On a drone's landing gear, this fitting joins a sloping leg to a horizontal brace. Datum: the point where their axes cross; x outward, z up.
- Leg: 20 mm carbon tube, top leaning 7.5° inward. It passes right through and must slide in the fitting during assembly. A stop collar on it sits at z = 17.
- Brace: 20 mm carbon tube from the inboard side, ending at x = -18, with a 3 mm cross hole at x = -42. This joint is permanent.
- A hard landing pulls the brace with up to 500 N; a tether adds 25 N downward.
- An antenna plate, 6 mm thick, lies against one side at y = 7. It has 4.5 mm holes at x = 19.5, z = ±11, for M4 x 20 screws.
- The carbon must not be notched or crushed.
- Outdoors; 240 a year.

One joint has to stay loose until the frame is together and the other is permanent, so I treat them differently. The leg runs in a 20.1 mm bore, tilted 7.5°, with a 1.5 mm slit on the outboard side. Two M4 screws close the slit and grip the tube all round, without a hole in it.

Those screws sit exactly where the antenna plate has its holes. They pass through the plate, then one half of the lug, and thread into the other half, each 6.25 mm thick. One pair of screws does both jobs.

The brace is bonded into a sleeve 38 mm deep. About 2,400 mm² of glue carries 500 N at 0.2 MPa, and a 3 mm pin backs it up.

At least 6 mm of metal separates the two bores. The body is 34 mm high, so the leg has a long seat and the top meets the stop collar. It is milled from 6061, with the leaning bore made in a jig.

CAD program (OpenSCAD, mm):

```openscad
// Leg clamp.

$fn = 96;
eps = 0.01;

LEAD_IN = 0.5;
SLIP = 0.1; // play of a tube in its socket
CLEAR = 4.5;
SLIT_W = 1.5;
SPLAY = 7.5;
LEG_D = 20;
SOCKET_BORE = LEG_D + SLIP;
CLAMP_H = 34;
CLAMP_R = 14.5;
CLAMP_FLAT = 16;
SLEEVE_D = 26;
SLEEVE_L = 40;
SLEEVE_DEPTH = 38;
SLEEVE_PIN = 14;
CLAMP_LUG = 24.5;
CLAMP_LUG_W = 14;
CLAMP_SCREW = [19.5, 11];
CLAMP_BLEND = 3.2;
LUG_R = 2;
SCREW_D = 4;
PIN_D = 3;

IN = [0, -90, 0];
LEFT = [-90, 0, 0];
RIGHT = [90, 0, 0];
SLEEVE_MOUTH = -CLAMP_FLAT - SLEEVE_L;

module drill(d, depth, above = eps) {
    translate([0, 0, -depth])
        cylinder(d = d, h = depth + above);
}

// Flat-bottomed bore with a lead-in.
module socket(d, depth) {
    rotate_extrude()
        polygon([
            [0, eps],
            [d / 2 + LEAD_IN, eps],
            [d / 2 + LEAD_IN, 0],
            [d / 2, -LEAD_IN],
            [d / 2, -depth],
            [0, -depth]
        ]);
}

module clamp_outline(tail = CLAMP_FLAT) {
    offset(r = -CLAMP_BLEND) offset(delta = CLAMP_BLEND) union() {
        circle(CLAMP_R);
        translate([-tail, -CLAMP_R])
            square([tail, 2 * CLAMP_R]);
        offset(r = LUG_R) offset(delta = -LUG_R)
            translate([0, -CLAMP_LUG_W / 2])
                square([CLAMP_LUG, CLAMP_LUG_W]);
    }
}

module clamp() {
    difference() {
        union() {
            linear_extrude(height = CLAMP_H, center = true)
                clamp_outline();
            translate([SLEEVE_MOUTH, 0, 0])
                rotate([0, 90, 0])
                    cylinder(d = SLEEVE_D, h = SLEEVE_L + eps);
        }

        translate([SLEEVE_MOUTH, 0, 0])
            rotate(IN)
                socket(SOCKET_BORE, SLEEVE_DEPTH);

        rotate([0, -SPLAY, 0])
            drill(SOCKET_BORE, CLAMP_H, CLAMP_H);

        translate([0, -SLIT_W / 2, -CLAMP_H / 2 - eps])
            cube([2 * CLAMP_LUG, SLIT_W, CLAMP_H + 2 * eps]);

        for (s = [-1, 1])
            translate([CLAMP_SCREW[0], CLAMP_LUG_W / 2, s * CLAMP_SCREW[1]])
                rotate(LEFT) {
                    drill(CLEAR, CLAMP_LUG_W / 2);
                    drill(SCREW_D, CLAMP_LUG_W + eps);
                }

        translate([SLEEVE_MOUTH + SLEEVE_PIN, -SLEEVE_D / 2, 0])
            rotate(RIGHT)
                drill(PIN_D, SLEEVE_D + eps);
    }
}

clamp();
```
